This part is the front of a pool cleaner's hood; it continues the deck's outer surface and must let an indicator lamp shine through (x forward from midway between the axles, y left, z up from the pool floor, mm). The deck ends behind it on an arc of radius 1200 through x 98.7, the ledge below falls from z 194 at x 100 to z 179 from x 147 on, and screws come up at (106, ±145) through pads that end at z 194.4, at (143, 0) and (138, ±105) to faces at z 197, at (125, −64) and (125, −39) for a sonar at z 215, and at (108, ±41) for the lamp at z 222. The sonar's pod, a bar of radius 14.5 from y −64 to a round end of radius 16.5 at y 0, looks forward at z 199 and ends at x 164.5; sun and chlorinated water act on the part, water fills it and its air must escape, and 30,000 are needed a year.

The lamp decides the material: tinted polycarbonate hides the inside and still passes light. It must be a UV-stabilised grade, because plain polycarbonate yellows and turns brittle in the sun. I injection mould it as a 2.5 mm skin, with one slide to the front for the pod's opening.

The rear edge follows the deck's arc and leaves a 0.6 mm seam. Every screw gets a boss that hangs from the skin, 7 mm across for 3.5 mm screws and 6 mm for 2.9 mm ones. Their holes are 3.15 and 2.6 mm, wider than in softer plastics, because polycarbonate cracks round a tight screw.

The pod's opening is 0.15 mm larger all round than the pod. Where the nose curves away from it, a raised bezel makes up the surface. The top is highest at the rear seam, so a notch 40 mm wide there lets the air out.

The part in FreeCAD (millimetres):

```python
"""Nose. Tinted front of the hood; the indicator shines through its top."""

import math

import FreeCAD as App
import Part
from FreeCAD import Vector

DRAFT = 0.6  # degrees, on moulded walls, where a piece names no other
SLOPE = math.tan(math.radians(DRAFT))
WALL = 2.5
SIDES = (1, -1)  # left, right
PC_PILOT = {2.9: 2.6, 3.5: 3.15}  # wider in polycarbonate, which cracks round a tight screw
BOSS = {2.9: 6, 3.5: 7}
HOOD_FLANK = [(175, -170, 162, 175, 66, 82, 7, 10, 0), (220, -156.3, 158.5, 161, 56, 78, 7, 10, 34), (229.5, -146.5, 146, 152, 52, 74, 7, 10, 62)]
HOOD_CROWN = [HOOD_FLANK[-1], (233.4, -135, 121, 138, 49, 68, 7, 9, 79), (236, -119, 93, 118, 45, 60, 6, 8, 86), (237, -98, 62, 93, 40, 50, 5, 6, 90)]
LID_SEAM, NOSE_SEAM, NOSE_BOW, SEAM = -31.2, 99, 1200, 0.6
RIM_Z, NOSE_Z = 203, 179
RIM_BEND = [(115, 193), (131, 189.2), (147, NOSE_Z)]
HEIGHT = 246
POD_Z = 199
POD_BACK = 150
POD_R = 16.5
POD_END = -64
SONARS = (-64, -39)
POD_BEZEL = [(6.5, 153), (0.9, 159)]
SONAR_TAB, LAMP_X, LAMP_Y, LAMP_Z = (125, 215), 108, 41, 222
HOOD_VENT = 40
NOSE_VENT = 4
HOOD_SCREW_X = 106
HOOD_SCREW_Y = 145
NOSE_SCREWS, NOSE_TOWER = [(143, 0), (138, 105), (138, -105)], 197


def post(tip, d, length):
    """A boss, d across at its tip, that grows by the draft toward its root."""
    return Part.makeCone(d / 2, d / 2 + length * SLOPE, length, Vector(*tip))


def pilot(at, screw, depth):
    """The cored hole for a thread-forming screw."""
    r = PC_PILOT[screw] / 2
    return Part.makeCone(r, r - depth * SLOPE, depth, Vector(*at))


def outline(points):
    """A closed wire; a point given as ("via", point) is the middle of an arc."""
    edges, last, via = [], Vector(*points[0]), None
    for p in [*points[1:], points[0]]:
        if p[0] == "via":
            via = Vector(*p[1])
        else:
            end = Vector(*p)
            curve = Part.Arc(last, via, end) if via is not None else Part.LineSegment(last, end)
            edges.append(curve.toShape())
            last, via = end, None
    return Part.Wire(edges)


def polar(r, angle, x=0.0, y=0.0):
    return (x + r * math.cos(math.radians(angle)), y + r * math.sin(math.radians(angle)))


def plan(row, wall=0.0):
    """A level outline with straight flanks, bowed ends and round corners, set in by a wall."""
    z, rear, front, half, r_rear, r_front, bow_rear, bow_front, tilt = row
    inset = wall * math.cos(math.radians(tilt)) * 1.04
    z -= wall * math.sin(math.radians(tilt)) * 1.04
    ends = []
    for way, x, r, bow in ((1, front, r_front, bow_front), (-1, rear, r_rear, bow_rear)):
        big = 7500 / bow
        turn = math.degrees(math.asin((half - r) / (big - r)))
        cx = way * x - big + (big - r) * math.cos(math.radians(turn))
        a, m, b = (polar(r - inset, t, cx, half - r) for t in (90, 45 + turn / 2, turn))
        at = lambda p, s=1: (way * p[0], way * s * p[1], z)
        ends += [at(a, -1), ("via", at(m, -1)), at(b, -1), ("via", at((way * x - inset, 0))), at(b), ("via", at(m)), at(a)]
    return outline(ends)


def hood(wall=0.0):
    """The skin of deck and nose: leaning flanks, a bevel and a crown."""
    flanks = Part.makeLoft([plan(row, wall) for row in HOOD_FLANK], True, True)
    crown = Part.makeLoft([plan(row, wall) for row in HOOD_CROWN], True, False, False, 8)
    return flanks.fuse(crown).removeSplitter()


def rim_z(x):
    x1, z1 = RIM_BEND[0]
    return RIM_Z + (z1 - RIM_Z) * (x - LID_SEAM) / (x1 - LID_SEAM)


def under_rim(lift=0.0):
    """All that lies below the seam between shell and hood."""
    y = -260
    a, m, b = [(x, y, z + lift) for x, z in RIM_BEND]
    side = outline([(-260, y, RIM_Z + lift), (LID_SEAM, y, RIM_Z + lift), a, ("via", m), b, (260, y, b[2]), (260, y, 0), (-260, y, 0)])
    return Part.Face(side).extrude(Vector(0, 520, 0))


def behind_nose_seam(gap):
    """The seam leans back by the draft of the deck's front wall."""
    foot = NOSE_BOW + gap + 45 * SLOPE
    centre = Vector(NOSE_SEAM - NOSE_BOW, 0, 170)
    return Part.makeCone(foot, foot - 90 * SLOPE, 90, centre).rotated(centre, Vector(0, 0, 1), 180)


def pod_outline(grow, x):
    """The sonar pod from the front: a bar with a round right end and a larger round end on the centre line."""
    r, big = POD_R - 2 + grow, POD_R + grow
    neck = -math.sqrt(big**2 - r**2)
    top, bottom = POD_Z + r, POD_Z - r
    return outline([(x, neck, top), (x, POD_END, top), ("via", (x, POD_END - r, POD_Z)), (x, POD_END, bottom), (x, neck, bottom), ("via", (x, big, POD_Z))])


def hood_part(ribs):
    """The wall of the nose, with ribs and bosses that hang from it, just above the shell's ledge."""
    return hood().cut(hood(WALL).cut(ribs)).cut(under_rim(SEAM / 2))


bosses = [(HOOD_SCREW_X, s * HOOD_SCREW_Y, rim_z(HOOD_SCREW_X) + 0.8, 3.5, 27) for s in SIDES] + [(x, y, NOSE_TOWER, 3.5, 26 if y else 29.5) for x, y in NOSE_SCREWS]
bosses += [(SONAR_TAB[0], y, SONAR_TAB[1], 2.9, 14) for y in SONARS] + [(LAMP_X, s * LAMP_Y, LAMP_Z, 2.9, 9.5) for s in SIDES]

nose = hood_part([post((x, y, z), BOSS[d], 245 - z) for x, y, z, d, _ in bosses]).cut(behind_nose_seam(SEAM / 2))
bezel = Part.makeLoft([pod_outline(grow, x) for grow, x in POD_BEZEL], True, True)
nose = nose.fuse(bezel.cut(hood(WALL / 2))).removeSplitter()  # it rises round the pod where the nose curves away
nose = nose.cut(Part.Face(pod_outline(0.15, POD_BACK - 2)).extrude(Vector(20, 0, 0)))
nose = nose.cut(Part.makeBox(NOSE_VENT + 2, HOOD_VENT, HEIGHT - LAMP_Z, Vector(NOSE_SEAM - 2, -HOOD_VENT / 2, LAMP_Z)))
nose = nose.cut([pilot((x, y, z), d, deep) for x, y, z, d, deep in bosses])

result = nose.removeSplitter()
Part.show(result)
```
